This bracket hangs a gearmotor under the deck of a 1.5 kg indoor robot. Take the wheel axis, at the gearmotor's flat outer face, as datum.

- The face has four M3 threads, 7 mm fore and aft and 11 mm above and below the axis. Screws may enter 3 mm at most, as gears run behind. Stock screws are 5 mm long.
- A boss 14.6 mm across, with a 0.4 mm fillet at its root, surrounds the shaft. A 14 mm bush flange stands on it.
- The wheel's rim turns 4.3 mm outboard of the face.
- The deck's underside is 25 mm above the axis. Its 3.2 mm holes lie 16 mm fore and aft, at 9 and 16.5 mm inboard of the face. Screws come from above, and nobody can hold a nut below.
- The gearbox top is 16.5 mm above the axis.
- Loads: 15 N sideways and 15 N upward at the tyre's contact, 32.5 mm below the axis and 17.5 mm outboard of the face; 0.44 N m about the axis.
- 5,000 a year.

The part joins a vertical face to a horizontal one, so it is a single bent sheet: 2 mm DC01 steel, laser-cut, both feet bent in one stroke, then zinc-plated. The thickness also sets the screws. A 5 mm screw through 2 mm enters the gearbox by exactly 3 mm, and 2.3 mm stays free to the rim.

Two legs, each 10 mm wide, rise from the face plate and turn inboard as feet 21 mm long. The tyre's loads bend them most where the bend begins, 21 mm above the axis: 15 × (53.5 + 16.5) / 13.3 = 79 MPa, well below yield.

Each foot has two 4.2 mm holes for clinch nuts, so the deck screws need no second tool. The centre hole is 15.5 mm and clears the boss with its fillet. Below the axis the plate narrows to 24 mm.

The model, in build123d:

```python
"""Motor bracket."""

from build123d import *

CUT = Mode.SUBTRACT
SIDES = (1, -1)  # either way along the car from the axis
M3_CLEAR = 3.2


def mirrored(points):
    return [(side * x, y) for side in SIDES for x, y in points]


TYRE_D = 65
AXLE_Z = TYRE_D / 2
DECK_Z = 57.5
CAST_R = 0.4
FACE_SCREWS = mirrored([(7, 11), (7, -11)])
BOSS_D = 14.6
BRACKET_T, BRACKET_R, BRACKET_HALF, BRACKET_TOE_HALF, BRACKET_DROP = 2, 2, 21, 12, 15.5
BRACKET_RISE, BRACKET_WAIST, FOOT_GAP, FOOT_L = DECK_Z - AXLE_Z, 17.5, 22, 21
FOOT_HOLES, CLINCH_HOLE = mirrored([(16, 9), (16, 16.5)]), 4.2  # along the car, and inward from the gearmotor's face


def bracket_sketch(top):
    """The bracket's face, with its two legs running up to top."""
    half = [(BRACKET_TOE_HALF, -BRACKET_DROP), (BRACKET_TOE_HALF, 0), (BRACKET_HALF, BRACKET_WAIST), (BRACKET_HALF, top), (FOOT_GAP / 2, top), (FOOT_GAP / 2, BRACKET_WAIST)]
    with BuildSketch() as face:
        Polygon(*half, *[(-x, y) for x, y in reversed(half)], align=None)
        fillet(face.vertices().group_by(Axis.Y)[2], 2)
        fillet(face.vertices().filter_by_position(Axis.Y, -BRACKET_DROP, 0), 4)
        Circle(BOSS_D / 2 + CAST_R + 0.05, mode=CUT)
        with Locations(*FACE_SCREWS):
            Circle(M3_CLEAR / 2, mode=CUT)
    return face.sketch


outer = BRACKET_R + BRACKET_T
with BuildPart() as bracket:
    with BuildSketch(Plane.YZ) as section:
        Polygon((-BRACKET_DROP, 0), (BRACKET_RISE - BRACKET_T, 0), (BRACKET_RISE - BRACKET_T, -FOOT_L), (BRACKET_RISE, -FOOT_L),
                (BRACKET_RISE, BRACKET_T), (-BRACKET_DROP, BRACKET_T), align=None)
        fillet(section.vertices().sort_by_distance((BRACKET_RISE, BRACKET_T, 0))[0], outer)
        fillet(section.vertices().sort_by_distance((BRACKET_RISE - BRACKET_T, 0, 0))[0], BRACKET_R)
    extrude(amount=BRACKET_HALF, both=True)
    extrude(bracket_sketch(BRACKET_RISE + 1), FOOT_L, both=True, mode=Mode.INTERSECT)
    with BuildSketch(Plane.XZ.offset(-BRACKET_RISE)):
        with Locations(*[(along, -inward) for along, inward in FOOT_HOLES]):
            Circle(CLINCH_HOLE / 2)
    extrude(amount=BRACKET_T, mode=CUT)

result = bracket.part
```
